The cylinder of a pneumatic gripper is open toward the robot, and this part closes it. Depths count from the body's robot face, which bolts flat against an adapter plate; nothing may stand out of it.

- Cylinder: 44 mm bore, beginning at a flat seat 3.1 mm deep.
- Three M4 threads in that seat, at radius 26 and 120° apart. Elsewhere, holes in the body leave free only a 49 mm circle.
- The piston must stop with its underside at 7.0. It is solid between 11.2 and 29 mm diameter.
- The piston's screw head, 8.5 mm in diameter, then reaches down to 3.5.
- An air hole in the cylinder wall begins at 6.5 and must stay open, with air able to spread under the piston.
- Pressure up to 8 bar pushes outward with 1216 N; the piston lands with up to 1126 N.
- The operator removes it to change seals.
- 400 a year.

I turn the cover from 7075 bar, mill its outline and anodise it. The body leaves little room outside the bore, so the 47 mm flange has three ears, 10 mm wide, only where the screws are. It is 3 mm thick and lies 0.1 mm below the robot face.

Each countersunk M4 screw carries 1216 / 3 = 405 N. About 4 mm from the spigot's edge, that bends a 10 × 3 mm ear with 405 × 4 / 15 = 108 MPa.

The spigot is 43.88 mm across and carries a 41 × 1.5 O-ring in a groove. It ends at 6.4 mm, just below the air hole. A ring of 17 mm outside diameter rises another 0.6 mm to stop the piston, and the air spreads round it. Inside the ring, an 11 mm recess clears the screw head by 0.5 mm and leaves a floor of 2.9 mm.

With a plain outer face, the operator would have nothing to pull the cover by: it lies below the robot face, and its O-ring holds it in the bore. So two M3 threads in that face, opposite each other at radius 14, take pulling screws. Their full thread is 2 mm deep, which is four turns; the tap's lead takes another 1.5 mm and the chips 1 mm, so they are drilled 4.5 mm. Past the drill's point, 6.3 - 4.5 - 0.75 = 1.05 mm of the spigot remains, and the cylinder stays closed.

CAD program (build123d, mm):

```python
"""Rear cover. Z counts from its outer face, 0.1 mm below the body's robot face, and points into the cylinder."""

from collections import namedtuple
from math import cos, radians, sin, tan
from build123d import *

Drilling = namedtuple("Drilling", "drill depth size reach mouth point", defaults=(0, 0, 0, 118))
JAWS = (0, 120, 240)
BORE_D = 44
LEAD = 0.4
STATIC_GROOVE_W = 2
FLANGE_D = 47
FLANGE_T = 3
EAR_W, EAR_R, EAR_FILLET = 10, 26, 3.5
SPIGOT_D, SPIGOT_H = BORE_D - 0.12, 6.3
COVER_GROOVE_D, COVER_GROOVE_Z = 41.6, 3.6
STOP_D, STOP_H, HEAD_ROOM_D, HEAD_ROOM_Z = 17, 6.9, 11, 2.9
M4_SINK = (4.5, 8.96)
PULLER_R, PULLER_THREAD = 14, Drilling(2.5, 4.5, 3, 3.5, 3.4)  # blind M3 for pulling screws, full thread 2 mm deep


def turned(point, angle):
    """A point of the XY plane, turned about the main axis."""
    x, y = point
    c, s = cos(radians(angle)), sin(radians(angle))
    return x * c - y * s, x * s + y * c


def rear(angle, r, z=0):
    """A place on a face that looks toward the robot."""
    return Location((*turned((r, 0), angle), z), (180, 0, 0))


def tip_length(hole):
    return hole.drill / 2 / tan(radians(hole.point / 2))


def drill(hole):
    """Cuts a Drilling at each location, toward its -Z."""
    r = (hole.size or hole.drill) / 2
    mouth = max(hole.mouth / 2, r)
    points = [(0, 0.1), (mouth + 0.1, 0.1) if mouth > r else (r, 0.1), (r, r - mouth)]
    if hole.size:
        points += [(r, -hole.reach), (hole.drill / 2, -hole.reach)]
    points += [(hole.drill / 2, -hole.depth), (0, -hole.depth - tip_length(hole))]
    section = Face(Wire.make_polygon([(x, 0, z) for x, z in dict.fromkeys(points)]))
    add(Solid.revolve(section, 360, Axis.Z), mode=Mode.SUBTRACT)


def flange_sketch(gap=0):
    """The rear cover's flange with its three ears."""
    with BuildSketch() as flange:
        Circle(FLANGE_D / 2 + gap)
        with PolarLocations(EAR_R / 2, 3):
            SlotCenterToCenter(EAR_R, EAR_W + 2 * gap)
        roots = [v for v in flange.vertices() if abs(Vector(v).length - FLANGE_D / 2 - gap) < 1e-3]
        fillet(roots, EAR_FILLET - gap)
    return flange.sketch


r, groove, room = SPIGOT_D / 2, COVER_GROOVE_D / 2, HEAD_ROOM_D / 2
with BuildPart() as cover:
    extrude(flange_sketch(), FLANGE_T)
    # Spigot with its seal groove, and the ring that the piston stops on
    with BuildSketch(Plane.XZ):
        Polygon((0, FLANGE_T), (r, FLANGE_T), (r, COVER_GROOVE_Z), (groove, COVER_GROOVE_Z),
                (groove, COVER_GROOVE_Z + STATIC_GROOVE_W), (r, COVER_GROOVE_Z + STATIC_GROOVE_W),
                (r, SPIGOT_H - LEAD), (r - LEAD, SPIGOT_H), (STOP_D / 2, SPIGOT_H), (STOP_D / 2, STOP_H), (0, STOP_H), align=None)
    revolve(axis=Axis.Z)
    with Locations((0, 0, HEAD_ROOM_Z)):
        Cylinder(room, STOP_H, align=(Align.CENTER, Align.CENTER, Align.MIN), mode=Mode.SUBTRACT)
    with Locations(*[rear(a, EAR_R) for a in JAWS]):
        drill(Drilling(M4_SINK[0], FLANGE_T, mouth=M4_SINK[1], point=180))
    # Threads by which the operator pulls the cover out of the bore
    with Locations(*[rear(a, PULLER_R) for a in (90, 270)]):
        drill(PULLER_THREAD)

result = cover.part
```
